- Joins the lower end of a robot's leg beam to the knee or ankle drive. Datum: the drive's axis, and the beam's mid-plane (x = 0); z points up the beam.
- Drive: its shoulder bears at x 28. Its nose, 92 mm across and 15 long, points to +x; six M5 on a 106 circle. The body behind the shoulder is 120 across.
- Beam: side face at x 14, lower end at z 61. Four M6 screws come through it at y ±12, z 80 and 118. Two 6 mm dowels stand 8.5 mm out of it at y 0, z 76 and 121.
- The next link's arm turns past at x 45. From 66 mm off the axis it steps in to its own beam, x 13 to 41, which comes as near as y 25.5 when the knee is bent to its full 140°.
- Peak torque about the axis: 200 N m. Robot and load weigh 1,030 N.
- 40 a year, indoors.

The load turns a corner here, from a ring to a flat beam, so the cheek is one piece milled from 7075-T6.

The ring is 15 mm thick, as long as the drive's nose, and ends at x 43, 2 mm short of the passing arm. The M5 heads are sunk 5.5 mm for the same reason.

Above the drum the cheek steps in to the beam. That block starts at z 64, 4 mm clear of the 120 mm body. Its 14 mm floor takes the M6 threads, and 4 mm ribs stiffen its edges. At a screw row 200 N m gives about 36 MPa.

The dowels carry the torque: 200 / 0.045 = 4.4 kN each, or 87 MPa on 6 × 8.5 mm. The screws only clamp.

Five pockets, 10 mm deep, lighten the ring between its screws. The sixth place, toward the beam, stays solid, because the whole load passes there.

The model, in FreeCAD:

```python
"""Ring cheek."""

import math
import FreeCAD as App
import Part
from FreeCAD import Vector

X = Vector(1, 0, 0)
PRESS = 0.02  # play of the dowels in their seats here, on diameter
LEAD = 0.5  # lead-in chamfer
CLEARANCE = {2: 2.4, 2.5: 2.9, 3: 3.4, 4: 4.5, 5: 5.5, 6: 6.6, 8: 9}
COUNTERBORE = {2: 4.4, 2.5: 5.2, 3: 6.5, 4: 8.2, 5: 9.5, 6: 11, 8: 14.5}


def panel(x0, x1, y0, y1, z0, z1, radius):
    """A plate across x with rounded corners."""
    box = Part.makeBox(x1 - x0, y1 - y0, z1 - z0, Vector(x0, y0, z0))
    corners = [e for e in box.Edges if e.BoundBox.YLength < 0.01 and e.BoundBox.ZLength < 0.01]
    return box.makeFillet(radius, corners)


def polar(radius, angle, x=0):
    """A point around the x axis, at an angle from z."""
    a = math.radians(angle)
    return Vector(x, -radius * math.sin(a), radius * math.cos(a))


def grid(xs, ys, zs):
    return [Vector(x, y, z) for x in xs for y in ys for z in zs]


def holes(points, way, *steps, lead=0):
    """Stepped holes into a face that looks along way; each step is (diameter, depth from the face)."""
    cutters = []
    for p in points:
        for d, depth in steps:
            cutters.append(Part.makeCylinder(d / 2, depth, p, way * -1))
        if lead:
            d = steps[0][0]
            cutters.append(Part.makeCone(d / 2 + lead, d / 2, lead, p, way * -1))
    return cutters


LAND_POCKET = (9, 34, 7.5, 10)  # between a large drive's mounting screws: width, degrees, depth in the housing and in its link
IDLER_GAP = 13  # from the housing's end to the idler bearing

# The large drive
HOUSING_D = 120
NOSE_D = 92
NOSE_H = 15
LENGTH = 60  # shoulder to the cover
MOUNT = (5, 106)  # thread, bolt circle
LINK_Z = NOSE_H + 2
IDLER_Z = -LENGTH - IDLER_GAP
FORK = (LINK_Z - IDLER_Z) / 2  # half the gap of a fork round the drive
SEAT = FORK - LINK_Z  # from the fork's middle to the shoulder


def land_pockets(x, depth, angles):
    width, span = LAND_POCKET[:2]
    middle = MOUNT[1] / 2
    inner, outer = middle - width / 2, middle + width / 2
    pockets = []
    for a in angles:
        a0, a1 = a - span / 2, a + span / 2
        edges = [
            Part.Arc(polar(outer, a0, x), polar(outer, a, x), polar(outer, a1, x)).toShape(),
            Part.Arc(polar(outer, a1, x), polar(middle, a1, x) + polar(width / 2, a1 + 90), polar(inner, a1, x)).toShape(),
            Part.Arc(polar(inner, a1, x), polar(inner, a, x), polar(inner, a0, x)).toShape(),
            Part.Arc(polar(inner, a0, x), polar(middle, a0, x) + polar(width / 2, a0 - 90), polar(outer, a0, x)).toShape(),
        ]
        pockets.append(Part.Face(Part.Wire(edges)).extrude(X * depth))
    return pockets


def seat_cutters():
    """In a link that holds a housing: the bore for its nose and the sunk mounting holes."""
    m, circle = MOUNT
    grip = NOSE_H - m - 0.5
    bore = holes([X * SEAT], X * -1, (NOSE_D, NOSE_H), lead=LEAD)
    heads = [polar(circle / 2, 30 + 60 * k, SEAT + NOSE_H) for k in range(6)]
    return bore + holes(heads, X, (COUNTERBORE[m], NOSE_H - grip), (CLEARANCE[m], NOSE_H))


BEAM_W = 28
CHEEK_Y = 22
CHEEK_TOP = 130
BEAM_END = HOUSING_D / 2 + 1
CHEEK_FLOOR = 14
CHEEK_BOLT_M = 6
CHEEK_BOLTS = grid((BEAM_W / 2,), (-12, 12), (80, 118))
SPLICE_DOWEL = (6, 45)
CHEEK_DOWELS = grid((BEAM_W / 2,), (0,), (76, 121))


def cheek_outline(d, x):
    """A disc and an upright panel as one face, with a cutter's radius in each inside corner."""
    r, blend, corner = d / 2, 4.2, 5
    cy = CHEEK_Y + blend
    centre = Vector(x, cy, math.sqrt((r + blend) ** 2 - cy ** 2))
    on_side = Vector(x, CHEEK_Y, centre.z)
    on_disc = Vector(x, centre.y * r / (r + blend), centre.z * r / (r + blend))
    between = centre + ((on_side - centre) + (on_disc - centre)).normalize() * blend

    side = Vector(x, CHEEK_Y, CHEEK_TOP - corner)
    top = Vector(x, CHEEK_Y - corner, CHEEK_TOP)
    c = corner * (1 - math.sqrt(0.5))
    round_mid = Vector(x, CHEEK_Y - c, CHEEK_TOP - c)

    def opposite(p):
        return Vector(p.x, -p.y, p.z)

    edges = [
        Part.Arc(on_disc, Vector(x, 0, -r), opposite(on_disc)).toShape(),
        Part.Arc(opposite(on_disc), opposite(between), opposite(on_side)).toShape(),
        Part.LineSegment(opposite(on_side), opposite(side)).toShape(),
        Part.Arc(opposite(side), opposite(round_mid), opposite(top)).toShape(),
        Part.LineSegment(opposite(top), top).toShape(),
        Part.Arc(top, round_mid, side).toShape(),
        Part.LineSegment(side, on_side).toShape(),
        Part.Arc(on_side, between, on_disc).toShape(),
    ]
    return Part.Face(Part.Wire(edges))


def make_ring_cheek():
    """Joins a beam's lower end to the nose of the knee or ankle drive."""
    outer = SEAT + NOSE_H
    cheek = cheek_outline(HOUSING_D, SEAT).extrude(X * NOSE_H)
    cheek = cheek.fuse(panel(BEAM_W / 2, SEAT, -CHEEK_Y, CHEEK_Y, BEAM_END + 3, CHEEK_TOP, 5)).removeSplitter()
    cheek = cheek.cut(panel(BEAM_W / 2 + CHEEK_FLOOR, outer, 4 - CHEEK_Y, CHEEK_Y - 4, BEAM_END + 10, CHEEK_TOP - 4, 4.2))

    cutters = seat_cutters()
    cutters += land_pockets(SEAT, LAND_POCKET[3], range(60, 360, 60))
    cutters += holes(CHEEK_BOLTS, X * -1, (CHEEK_BOLT_M, CHEEK_FLOOR))
    d, length = SPLICE_DOWEL
    cutters += holes(CHEEK_DOWELS, X * -1, (d + PRESS, (length - BEAM_W) / 2 + 1))
    for cutter in cutters:
        cheek = cheek.cut(cutter)
    return cheek.removeSplitter()


result = make_ring_cheek()
Part.show(result)
```
